A plastic gear in a toy-sized robot needs a fixed shaft that also keeps it in place. All distances run from the face of the ABS boss that holds the shaft. Into the boss, the seat narrows from 2.52 to 2.47 mm over the first 3.3 mm, then is 2.2 mm wide to a flat floor at 11 mm. Out of it, the gear takes up 9.0 mm, has a bore of 2.7 mm and wants 0.5 mm of end play. It is already in mesh when the shaft is put in from its free side. Its teeth press with 38 N at 3.5 mm and 9 N at 8.25 mm. Another gear's rim passes 2.7 mm from the axis, between 10 and 12 mm, and a battery holder begins at 20.5 mm. The yearly number is 40,000.

The shaft has to go in through the gear, so whatever retains the gear must be on the free side and in one piece with the pin. Cold heading in C10C steel forms that collar at once, and suits 40,000 a year.

The shank is 2.5 mm. If both tooth forces act the same way, they bend it where the seat begins to grip, 1.6 mm deep, by 38 × 5.1 + 9 × 9.85 = 282 N mm, or 184 MPa, which the steel bears.

The tail is thinner, with a straight knurl of 2.43 mm over its last 4 mm. The knurl passes the gear and the seat's mouth untouched and bites only in the 2.2 mm part. The mouth's deep end grips the full shank by up to 0.03 mm. The pin stops on the seat's floor, and this puts the collar at 9.5 mm and sets the end play without adjustment.

The collar is 4.5 mm wide and so stays about 0.45 mm clear of the passing rim.

The part in CadQuery (millimetres):

```python
"""Collar pin. It goes in through its gear and bottoms in the boss, which sets the gear's end play.

Z = 0 is the pin's free tip, and Z runs into the boss, whose face is at Z = 16. Sizes named *_Y are distances
from the robot's middle plane, with the free tip at 13 and the boss's face at 29.
"""

import cadquery as cq

KNURL_PITCH = 0.4  # straight knurls, DIN 82 RAA
KNURL_RISE = KNURL_PITCH / 2  # on the diameter, from the blank to the crests; the blank is what is drawn
LEAD_IN, POINT = 0.3, 0.2  # a knurled end has the smaller chamfer, and so a broad face to stop on
GEAR_T = 2
SENSING_PINION_L = 7
SENSING_PLAY = 0.5
PIN_D = 2.5
PIN_GRIP = 3
PIN_DEPTH = 11
PIN_CREST_D = 2.43
PIN_TAIL_D = PIN_CREST_D - KNURL_RISE
SENSING_BOSS_Y = 29
SENSING_Y = SENSING_BOSS_Y - SENSING_PLAY / 2 - SENSING_PINION_L - GEAR_T
PIN_TIP_Y, PIN_COLLAR_D, PIN_COLLAR_T = 13, 4.5, 1.2
PIN_COLLAR_Y = SENSING_Y - SENSING_PLAY / 2 - PIN_COLLAR_T


def turned(*points):
    """A round part from its half section."""
    return cq.Workplane("XZ").polyline(points).close().revolve(360, (0, 0), (0, 1))


def pin_tail(tip_y, boss_y):
    """Radius and length from a pin's free tip, for what is in the boss: the shank's end, a cone and the knurled tail."""
    r, step, end = PIN_TAIL_D / 2, boss_y + PIN_GRIP - tip_y, boss_y + PIN_DEPTH - tip_y
    return [(PIN_D / 2, step), (r, step + LEAD_IN), (r, end - POINT), (r - POINT, end), (0, end)]


def collar_pin_profile():
    r, collar = PIN_D / 2, PIN_COLLAR_Y - PIN_TIP_Y
    return [(0, 0), (r - LEAD_IN, 0), (r, LEAD_IN), (r, collar), (PIN_COLLAR_D / 2, collar), (PIN_COLLAR_D / 2, collar + PIN_COLLAR_T),
            (r, collar + PIN_COLLAR_T), *pin_tail(PIN_TIP_Y, SENSING_BOSS_Y)]


result = turned(*collar_pin_profile())
```
